- Soil-cutting blade of a rotary tiller, for the left faces of the rotor's discs.
- Datum: the rotor's axis; a in the direction of cut, b outward. The cutting edge is at a 65, b 189, on a 200 mm radius.
- Disc: 205 mm in diameter, 8 mm thick. Two M14 bolts clamp the blade flat on it, at (71, -18) and (71, 39).
- The rotor tube has a radius of 38 mm, with weld beads where it meets the disc.
- Discs are 138 mm apart; no strip between them may stay uncut. From the last disc's face it is 124 mm to the side plate.
- 343 rpm. When a stone stops the rotor, the clutch lets 893 N m through, which is 4.5 kN on one blade's edge.
- Abrasive soil; blades are replaced as they wear.
- 4,800 a year.

A stone at the wing's outer end is the worst case. It twists the shank by 4.5 kN x 94 mm = 0.42 kN m, and in a strip about 50 x 6.35 mm that means some 680 MPa of shear. Soft steel would yield. 42CrMo4 hardened to 50 HRC carries it, and the same hardness resists the soil.

The blank is laser-cut from 6.35 mm sheet, bent once to an L, hardened, then ground. The bend has a 20 mm inner radius, three times the thickness, so it doesn't crack.

The wing is 60 mm wide and reaches 97 mm sideways: well past half the disc spacing, and 27 mm short of the side plate. Its edge has a 25 degree bevel and a 0.8 mm land, because a knife edge would chip. The bevel starts 32 mm out, beyond the bend.

The shank narrows to a 50 mm root, which stays 8 mm from the tube and so clears the weld. Two 14.5 mm holes take the bolts.

The part in CadQuery (millimetres):

```python
"""Left blade. The rotor's axis runs along x through y 65, z 189: the brief's a is 65 - y, and its b is 189 - z."""

import math
import cadquery as cq


def polar(centre, radius, angle):
    return centre[0] + radius * math.cos(math.radians(angle)), centre[1] + radius * math.sin(math.radians(angle))


T6 = 6.35
BLADE_W = 60
BLADE_REACH = 97
BLADE_BEND = 20
BLADE_HOLES = [(-6, 207), (-6, 150)]
BLADE_ROOT_W = 50
BLADE_HOLE = 14.5
BLADE_LAND, BLADE_BEVEL, BLADE_EDGE_FROM = 0.8, 25, 32


def make_right_blade():
    """An L blade: its wing lies on z = 0 and cuts toward -y, its shank sweeps up to the disc."""
    bend_top, straight, (middle, neck), root = BLADE_BEND + T6, 45, BLADE_HOLES[1], BLADE_HOLES[0][1] + 22
    front, back = middle - BLADE_ROOT_W / 2, middle + BLADE_ROOT_W / 2

    wing = (
        cq.Workplane("XZ")
        .moveTo(0, bend_top + 5)
        .lineTo(0, bend_top)
        .tangentArcPoint((bend_top, 0), relative=False)
        .lineTo(BLADE_REACH, 0)
        .lineTo(BLADE_REACH, T6)
        .lineTo(bend_top, T6)
        .tangentArcPoint((T6, bend_top), relative=False)
        .lineTo(T6, bend_top + 5)
        .close()
        .extrude(-BLADE_W)
    )

    # Both sweeps leave the neck vertically
    rise = neck - straight
    back_radius = ((BLADE_W - back) ** 2 + rise**2) / (2 * (BLADE_W - back))
    front_radius = (front**2 + rise**2) / (2 * -front)
    shank = (
        cq.Workplane("YZ")
        .moveTo(0, straight)
        .lineTo(0, bend_top + 5)
        .lineTo(BLADE_W, bend_top + 5)
        .lineTo(BLADE_W, straight)
        .radiusArc((back, neck), back_radius)
        .lineTo(back, root)
        .lineTo(front, root)
        .lineTo(front, neck)
        .radiusArc((0, straight), -front_radius)
        .close()
        .pushPoints(BLADE_HOLES)
        .circle(BLADE_HOLE / 2)
        .extrude(T6)
        .edges("|X and >Z")
        .fillet(12)
    )

    bevel = (
        cq.Workplane("YZ")
        .workplane(offset=BLADE_EDGE_FROM)
        .polyline([(0, BLADE_LAND), polar((0, BLADE_LAND), 16, BLADE_BEVEL), (0, 2 * T6)])
        .close()
        .extrude(BLADE_REACH)
    )
    return wing.union(shank).cut(bevel)


result = make_right_blade().mirror("YZ")
```
